Driven by air at up to 0.7 MPa from either end, this piston slides ±5.8 mm in a 6 mm bore and turns a pinion of module 0.5, 14 teeth, 20° and profile shift 0.3, whose axis crosses 5.5 mm from the piston's own. From the piston's middle, the end covers stand at ±19.55 mm at mid-stroke; each end carries a 6 × 3.5 × 1.5 mm lip seal and a split guide ring of 5.94 × 4.35 × 0.95 mm, and a 2 × 5 mm magnet must work a switch outside the bore, on the side away from the pinion. A stop bolt strikes one end with 160 N. The pinion's room must stay free of pressure, and 3,000 pistons are made a year.

The covers leave 39.1 mm; less 11.6 of travel and 0.35 clearance at each end, the piston is 26.8 mm long. It is alike at both ends, so one part serves either bore.

Seal grooves at ±12 mm and guide grooves at ±10.15 mm lie outside the teeth, which keeps pressure out of the middle. The magnet rules out magnetic steel, hence 303 stainless, ordered hard drawn for the teeth. Lands and grooves are turned in one chucking against a centre, then flats, magnet slot and 11 tooth gaps are cut. The centre must be ground to 90°, like the cones in the piston's ends; a common one of 60° would bear only on its tip.

Where it meets the pinion's pitch circle, the rack is 4.1 mm wide. There a blow of 160 N loads its flanks to about 1,110 MPa, close to the estimated first yield at 1,150, so this needs an endurance test. The 3.5 mm seal groove sees only 160 / 9.6 = 17 MPa. Behind the teeth 1.9 mm of metal remains over the magnet slot. Flats on the ends let a gauge turn the teeth towards the pinion.

The model, in FreeCAD:

```python
"""Rack piston. Along Z, alike at both ends; the teeth and the end flats face +X and the magnet's seat -X."""

import math
import FreeCAD as App
import Part
from FreeCAD import Vector

BREAK = 0.2  # chamfer round the rims of both ends
BORE_Y = 5.5
MODULE, TEETH, SHIFT, PRESSURE_ANGLE, BACKLASH = 0.5, 14, 0.3, 20, 0.03
PITCH_R = MODULE * TEETH / 2
RACK_LINE = BORE_Y - PITCH_R - SHIFT * MODULE  # from the piston's axis
RACK_GAPS, RACK_PITCH = 11, math.pi * MODULE
PISTON_L, PISTON_D, CENTRE_D = 26.8, 5.7, 1.2
NOSE_D, NOSE_FLAT = 5, 2.1  # the end lands; a setting gauge turns the teeth to the pinion by their flats
WEAR_AT, WEAR_GROOVE_D, WEAR_GROOVE_W = 10.15, 4.35, 1.1  # grooves are placed from the piston's middle
SEAL_AT, SEAL_GROOVE_D, SEAL_GROOVE_W = 12, 3.5, 1.7
MAGNET_L = 5
MAGNET_SEAT_D = 2.1
MAGNET_X = 1.7
RACK_L = 2 * WEAR_AT - WEAR_GROOVE_W


def turned(*profile):
    """A solid of revolution about Z from (diameter, z) corners."""
    points = [Vector(d / 2, 0, z) for d, z in profile]
    face = Part.Face(Part.makePolygon(points + points[:1]))
    return face.revolve(Vector(0, 0, 0), Vector(0, 0, 1), 360)


end, crest, root = PISTON_L / 2, RACK_LINE + MODULE, RACK_LINE - 1.25 * MODULE
nose = SEAL_AT + SEAL_GROOVE_W / 2
half = []
for at, d, width, beyond in ((WEAR_AT, WEAR_GROOVE_D, WEAR_GROOVE_W, PISTON_D), (SEAL_AT, SEAL_GROOVE_D, SEAL_GROOVE_W, NOSE_D)):
    half += [(PISTON_D, at - width / 2), (d, at - width / 2), (d, at + width / 2), (beyond, at + width / 2)]
half += [(NOSE_D, end - BREAK), (NOSE_D - 2 * BREAK, end), (CENTRE_D, end), (0, end - CENTRE_D / 2)]
gap = lambda x: RACK_PITCH / 4 + BACKLASH / 2 + (x - RACK_LINE) * math.tan(math.radians(PRESSURE_ANGLE))
piston = turned(*[(d, -z) for d, z in reversed(half)], *half)

# Rack and end flats
rack = [(crest + PISTON_D, -RACK_L / 2), (crest, -RACK_L / 2)]
for i in range(RACK_GAPS):
    z = (i - (RACK_GAPS - 1) / 2) * RACK_PITCH
    rack += [(crest, z - gap(crest)), (root, z - gap(root)), (root, z + gap(root)), (crest, z + gap(crest))]
rack += [(crest, RACK_L / 2), (crest + PISTON_D, RACK_L / 2)]
points = [Vector(x, -PISTON_D, z) for x, z in rack]
piston = piston.cut(Part.Face(Part.makePolygon(points + points[:1])).extrude(Vector(0, 2 * PISTON_D, 0)))
for z in (-end, end):
    corner = Vector(NOSE_FLAT, -PISTON_D, z - (end - nose))
    piston = piston.cut(Part.makeBox(PISTON_D, 2 * PISTON_D, 2 * (end - nose), corner))

# Round-bottomed slot for the magnet
r, h = MAGNET_SEAT_D / 2, MAGNET_L / 2
k = r * math.sqrt(0.5)
at_seat = lambda y, z: Vector(-MAGNET_X, y, z)
seat = Part.Wire([
    Part.LineSegment(at_seat(r, -h), at_seat(r, h)).toShape(),
    Part.Arc(at_seat(r, h), at_seat(0, h + r), at_seat(-r, h)).toShape(),
    Part.LineSegment(at_seat(-r, h), at_seat(-r, -h)).toShape(),
    Part.Arc(at_seat(-r, -h), at_seat(0, -h - r), at_seat(r, -h)).toShape(),
])
piston = piston.cut(Part.Face(seat).extrude(Vector(-PISTON_D, 0, 0)))
half_seat = Part.Wire([
    Part.Arc(at_seat(0, -h - r), at_seat(k, -h - k), at_seat(r, -h)).toShape(),
    Part.LineSegment(at_seat(r, -h), at_seat(r, h)).toShape(),
    Part.Arc(at_seat(r, h), at_seat(k, h + k), at_seat(0, h + r)).toShape(),
    Part.LineSegment(at_seat(0, h + r), at_seat(0, -h - r)).toShape(),
])
# The round bottom is the half turn on the +X side
piston = piston.cut(Part.Face(half_seat).revolve(at_seat(0, 0), Vector(0, 0, -1), 180))

result = piston
Part.show(result)
```
